Design the cover of the electronics box on an exoskeleton's thigh. It protects a drive board and holds the power sockets. Coordinates start at the middle of the box's back face, with y up the leg.

- Base: rim 82 × 74 mm, 3 mm corners, at z = 12. It has screw bosses for 2.9 × 13 mm tapping screws at (±34, ±30.5), which end at z = 2.
- Board: lies on those bosses, top at z = 10.6, and must be held down.
- Motor and encoder connectors stick out 4 mm beyond both x ends, from y = −17 to 1 and up to z = 30.6. The cover must come off with them in place.
- Two M12 panel sockets with 15 mm flanges face up the leg, at x = ±10, z = 27.
- Leads inside loop up to z = 35.
- The same cover serves both legs; 20 a year.

One set of four screws can hold everything if the cover reaches down to the board. Posts of 8.4 mm therefore run from the roof to z = 10.6, which is 1.4 mm below the rim. Each has a 6 mm well in which the screw's head sits at z = 15. From there a 13 mm screw passes post and board and ends in the base.

Such deep, narrow posts and side openings would need a costly mould; sintered PA12 makes them without one. Walls are 1.6 mm. The cover rises to 39 mm, so its roof clears the cable loops by 2.4 mm.

A window of 24 × 21 mm in each end starts at the rim. It clears the connectors by 3 mm at the sides and 2.4 mm above, and because it is open below, the cover lifts straight off over them. Two 12.3 mm holes take the power sockets.

CAD program (CadQuery, mm):

```python
"""Thigh cover."""

import cadquery as cq

BOARD = 1.6
WALL, BOX_R = 1.6, 3  # printed boxes
DRIVE_BOX = (82, 74, 39)
BOX_SEAM = 12
BOARD_SCREWS = [(x, y) for x in (-34, 34) for y in (-30.5, 30.5)]
WINDOW_Y = -8
WINDOW = (24, 21)
BUS_SOCKETS = (-10, 10)
BUS_AT = 27

BOARD_AT = 9


def hood(size, seam):
    cavity = (
        cq.Workplane("XY", origin=(0, 0, seam))
        .rect(size[0] - 2 * WALL, size[1] - 2 * WALL)
        .extrude(size[2] - WALL - seam)
        .edges("|Z")
        .fillet(BOX_R - WALL)
    )
    return (
        cq.Workplane("XY", origin=(0, 0, seam))
        .rect(*size[:2])
        .extrude(size[2] - seam)
        .edges("|Z")
        .fillet(BOX_R)
        .faces(">Z")
        .edges()
        .fillet(1.5)
        .cut(cavity)
    )


size = DRIVE_BOX
sockets = BUS_SOCKETS

bosses = (
    cq.Workplane("XY", origin=(0, 0, BOARD_AT + BOARD))
    .pushPoints(BOARD_SCREWS)
    .circle(8.4 / 2)
    .extrude(size[2] - WALL - BOARD_AT - BOARD)
)
screw_holes = (
    cq.Workplane("XY")
    .pushPoints(BOARD_SCREWS)
    .circle(3.2 / 2)
    .extrude(size[2])
    .union(
        cq.Workplane("XY", origin=(0, 0, 15))
        .pushPoints(BOARD_SCREWS)
        .circle(6 / 2)
        .extrude(size[2] - 15)
    )
)
window = (
    cq.Workplane("YZ")
    .center(WINDOW_Y, BOX_SEAM + WINDOW[1] / 2)
    .rect(*WINDOW)
    .extrude(size[0], both=True)
)
socket_holes = (
    cq.Workplane("XZ", origin=(0, size[1] / 2, BUS_AT))
    .pushPoints([(x, 0) for x in sockets])
    .circle(12.3 / 2)
    .extrude(WALL)
)

result = (
    hood(size, BOX_SEAM)
    .union(bosses)
    .cut(screw_holes)
    .cut(window)
    .cut(socket_holes)
)
```
